- Holds a load nut and a wire latch on one corner of a water block's steel frame.
- Datum: stud axis at the frame's top; +x and +y point to the frame's outer corner.
- Nut: flange 10.2 mm across and 2.5 mm high, barrel about 8.3 mm above it. It turns freely and must rise 2.5 mm, but not come out.
- Wire, 1.3 mm: pivot along y at x = -7, z = 0.8. An inner leg rises at y = -7.2 and an outer leg at y = 7.7. The outer leg's lower end, 1.55 mm from the pivot's axis, turns in as a stub to y = 3.6. At y = 7 the pivot cranks down past the frame's edge. The loop swings from 5° inward to 30° outward, where this part stops it.
- The outer leg springs toward the nut with about 6 N. Use that to hold the loop shut against 3 N, yet let a finger work it.
- Frame, 4 mm thick: 2.2 mm holes at (6.3, 1.9), (5.5, -5.5) and (-0.7, -7.1). The last takes a 2 x 8 mm screw from below.
- Must come off for service.
- 3,000 a year.

So many small functions in one piece call for moulding, in PA6 with 30% glass, with 1° of draft. The hollows open downward, and the frame closes those that hold the nut and the pivot.

The nut turns in a bore of 5.35 mm radius, 0.25 mm clear of its flange. Four nubs reach in to 4.5 mm radius at a height of 5 mm, so the flange can rise 2.5 mm and then stops. The wire's pivot lies in a channel 1.7 mm wide and 1.65 mm high.

For the latch, a post carries a ridge beside the outer leg, which must rise 0.7 mm over it to open. The leg climbs a 28° ramp, then drops behind a 55° flank that wedges it against the outer stop. The steep side makes opening harder than shutting. At the worst tolerances the hold may fall to about 2.6 N, so it needs testing.

Two 2 mm pegs locate the part. One screw in a 3.8 mm boss holds it, with 4 mm of thread.

The model, in FreeCAD:

```python
"""Right retainer."""

import FreeCAD as App
import Part
from FreeCAD import Vector
from math import cos, radians, tan

EDGE = 0.3
ROOT_R = 0.5
FLANGE_H = 2.5
NUT_FLOAT = 2.5  # its room to ride up on the stud's tip until it is tightened
WIRE_D = 1.3
WIRE_R = 2  # spring wire takes no tighter bend
PIVOT_X = -7
PIVOT_Z = 0.8
INNER_Y = -7.2
OUTER_Y = 7.7
STUB_Y = 3.6
LEAN_SHUT = 30
DRAFT, BASE_H, FENCE_H, WALL_H, COLLAR_H, POST_H = 1, 2.4, 4, 5, 6.4, 7
BASE_X, BASE_Y, BASE_R = (-8.9, 8.3), (-8.2, 5.4), 2
BORE_R, RING_R, NUB_R, NUB_Z = 5.35, 6.45, 4.5, FLANGE_H + NUT_FLOAT
RING_ARCS = [(105, 360, WALL_H), (105, 275, COLLAR_H), (12, 44, COLLAR_H)]  # from, to, height
NUBS = [(28, 2.6), (130, 1.4), (180, 1.4), (262, 1.4)]  # angle, width
BEARING_X, BEARING_Y, BEARING_BEVEL = -5, -1.5, 1.8
BACK_Y, STOP_END = -4.3, 1.5
POST_X, POST_Y, SILL, STOP_Y = (-7.5, -4.4, -1.2), 6.6, (0.2, 8.3), 6
RIDGE_H, RIDGE_Z, FLANK, RAMP = 0.7, 5.4, 55, 28  # detent: its steep flank wedges the locked leg against the stop
CHANNEL_W, CHANNEL_H, STUB_ROOM, END_PLAY = 1.7, 1.65, (2.75, 3.3), 0.6
CORED_Y, CORED_H = (-0.8, 2), 4  # hollow in the bearing
PEGS, PEG_D, PEG_H = [(6.3, 1.9), (5.5, -5.5)], 2, 3  # they locate it in the frame
FIXING, FIXING_BOSS, PILOT_D, PILOT_H = (-0.7, -7.1), 3.8, 1.6, 5  # one screw from below frees nut and wire for service
DIMPLE, DIMPLE_D = (6, 4.2), 1.7

ORIGIN, UP = Vector(0, 0, 0), Vector(0, 0, 1)


def locked_x(height, out=0):
    """Where a line that runs this far outside the locked leg's axis passes a height."""
    return PIVOT_X + (height - PIVOT_Z) * tan(radians(LEAN_SHUT)) + out / cos(radians(LEAN_SHUT))


def crest(height):
    """The detent's crest runs along the locked leg, with the flank tangent to the wire."""
    out = WIRE_D / 2 * tan(radians(FLANK / 2)) + RIDGE_H / tan(radians(FLANK))
    return Vector(locked_x(height, -out), OUTER_Y - WIRE_D / 2 + RIDGE_H, height)


def ridge():
    tip = crest(RIDGE_Z)
    deep = tip.y - POST_Y + EDGE
    flank = Vector(deep / tan(radians(FLANK)) / cos(radians(LEAN_SHUT)), -deep, 0)
    ramp = Vector(-deep / tan(radians(RAMP)), -deep, 0)
    along = crest(POST_H) - tip
    profile = Part.makePolygon([tip, tip + ramp, tip + flank, tip])
    return Part.Face(profile).extrude(along)


def drafted_box(x0, x1, y0, y1, height):
    inset = height * tan(radians(DRAFT))
    # a wedge narrows along its y, which is then turned up
    wedge = Part.makeWedge(
        y0, 0, x0, x0 + inset, y0 + inset,
        y1, height, x1, x1 - inset, y1 - inset,
    )
    return wedge.rotated(ORIGIN, Vector(1, 1, 1), 120)


def drafted_cone(radius, height, seam):
    """A drafted round, with its seam turned to an angle where no wall is left."""
    cone = Part.makeCone(radius, radius - height * tan(radians(DRAFT)), height)
    return cone.rotated(ORIGIN, UP, seam)


def retainer_rooms():
    """What is hollowed from below: the flange's bore, the screw's pilot, and the rooms of the wire's pivot, bends, stub, crank and locked leg."""
    slope = tan(radians(DRAFT))
    beyond_crest = (
        Part.makeBox(30, 50, 50, Vector(0, -25, -25))
        .rotated(ORIGIN, Vector(0, 1, 0), LEAN_SHUT)
        .translated(crest(RIDGE_Z))
    )
    side = PIVOT_X - CHANNEL_W / 2
    rooms = drafted_box(
        POST_X[0], locked_x(POST_H, WIRE_D / 2) + POST_H * slope, POST_Y - 2 * POST_H * slope, OUTER_Y + 1, POST_H
    ).common(beyond_crest)
    for room in (
        drafted_cone(BORE_R, NUB_Z, 6),
        drafted_box(side, side + CHANNEL_W, INNER_Y, OUTER_Y, CHANNEL_H),
        drafted_box(side, side + CHANNEL_W, *CORED_Y, CORED_H),
        drafted_box(side, BEARING_X, INNER_Y, INNER_Y + WIRE_R, PIVOT_Z + WIRE_R),
        drafted_box(side, side + STUB_ROOM[0], STUB_Y - END_PLAY, OUTER_Y, STUB_ROOM[1]),
        drafted_box(BASE_X[0] - 1, POST_X[1], BASE_Y[1], OUTER_Y + 1, RIDGE_Z),
        Part.makeCylinder(PILOT_D / 2, PILOT_H, Vector(*FIXING, 0)),
    ):
        rooms = rooms.fuse(room)
    return rooms


(x0, x1), (y0, y1), slope = BASE_X, BASE_Y, tan(radians(DRAFT))
cheek, stop = INNER_Y + WIRE_D / 2, locked_x(WALL_H, WIRE_D / 2) - WALL_H * slope  # the inner leg runs on one and meets the other

# base, with one round corner; the guide completes it along the cheek and the stop
corner = Part.makeBox(2 * BASE_R, 2 * BASE_R, BASE_H, Vector(x1 - BASE_R, y0 - BASE_R, 0)).cut(
    drafted_cone(BASE_R, BASE_H, 180).translated(Vector(x1 - BASE_R, y0 + BASE_R, 0))
)
retainer = (
    drafted_box(0, x1, y0, y1, BASE_H)
    .cut(corner)
    .fuse(drafted_box(x0, 1, -5, y1, BASE_H))
    .fuse(drafted_box(BEARING_X, SILL[0], 0, SILL[1], BASE_H))
)

# collar round the nut
core = Part.makeCylinder(NUB_R, POST_H)
steps = Part.makeCylinder(RING_R + 1, BASE_H).cut(core)
for start, end, height in RING_ARCS:
    arc = Part.makeCylinder(RING_R + 1, height, ORIGIN, UP, end - start).cut(core)
    steps = steps.fuse(arc.rotated(ORIGIN, UP, start))
retainer = retainer.fuse(drafted_cone(RING_R, COLLAR_H, 6).common(steps))

# fence beside the pivot
retainer = retainer.fuse(drafted_box(x0, PIVOT_X - CHANNEL_W / 2, cheek, y1, FENCE_H))

# guide and stop of the inner leg
root = Vector(stop - ROOT_R, cheek - ROOT_R, 0)
fillet = Part.makeBox(2 * ROOT_R, 2 * ROOT_R, WALL_H, root).cut(
    Part.makeCone(ROOT_R, ROOT_R + WALL_H * slope, WALL_H, root).rotated(root, UP, 180)
)
guide = (
    drafted_box(x0, STOP_END, cheek, BACK_Y, WALL_H)
    .fuse(drafted_box(stop, STOP_END, y0, BACK_Y, WALL_H))
    .fuse(fillet)
    .removeSplitter()
)
retainer = retainer.fuse(guide)
retainer = retainer.fuse(drafted_cone(FIXING_BOSS / 2, COLLAR_H, 90).translated(Vector(*FIXING, 0)))

bearing = drafted_box(x0, BEARING_X, BEARING_Y, y1, COLLAR_H)
top = max(bearing.Faces, key=lambda face: face.CenterOfMass.z)
bearing = bearing.makeChamfer(BEARING_BEVEL, [min(top.Edges, key=lambda edge: edge.CenterOfMass.x)])
retainer = (
    retainer.fuse(bearing)
    .fuse(drafted_box(POST_X[0], POST_X[2], STUB_Y, POST_Y, POST_H))  # detent post
    .fuse(drafted_box(locked_x(POST_H), SILL[0], STOP_Y, SILL[1], POST_H))  # stop of the outer leg
    .removeSplitter()
    .cut(
        Part.makeCone(
            BORE_R - NUB_Z * slope,
            BORE_R + (POST_H - 2 * NUB_Z) * slope,
            POST_H - NUB_Z,
            Vector(0, 0, NUB_Z),
        )
    )
)
for angle, width in NUBS:  # nubs over the nut's flange
    nub = drafted_box(NUB_R, (BORE_R + RING_R) / 2, -width / 2, width / 2, COLLAR_H - NUB_Z)
    retainer = retainer.fuse(nub.translated(Vector(0, 0, NUB_Z)).rotated(ORIGIN, UP, angle))

dimple = Part.makeCylinder(DIMPLE_D / 2, EDGE, Vector(*DIMPLE, BASE_H - EDGE))
retainer = retainer.cut(retainer_rooms()).fuse(ridge()).cut(dimple)
for x, y in PEGS:
    peg = Part.makeCylinder(PEG_D / 2, PEG_H, Vector(x, y, -PEG_H))
    peg = peg.makeChamfer(EDGE, [min(peg.Edges, key=lambda edge: edge.CenterOfMass.z)])
    retainer = retainer.fuse(peg)

result = retainer.removeSplitter()
Part.show(result)
```
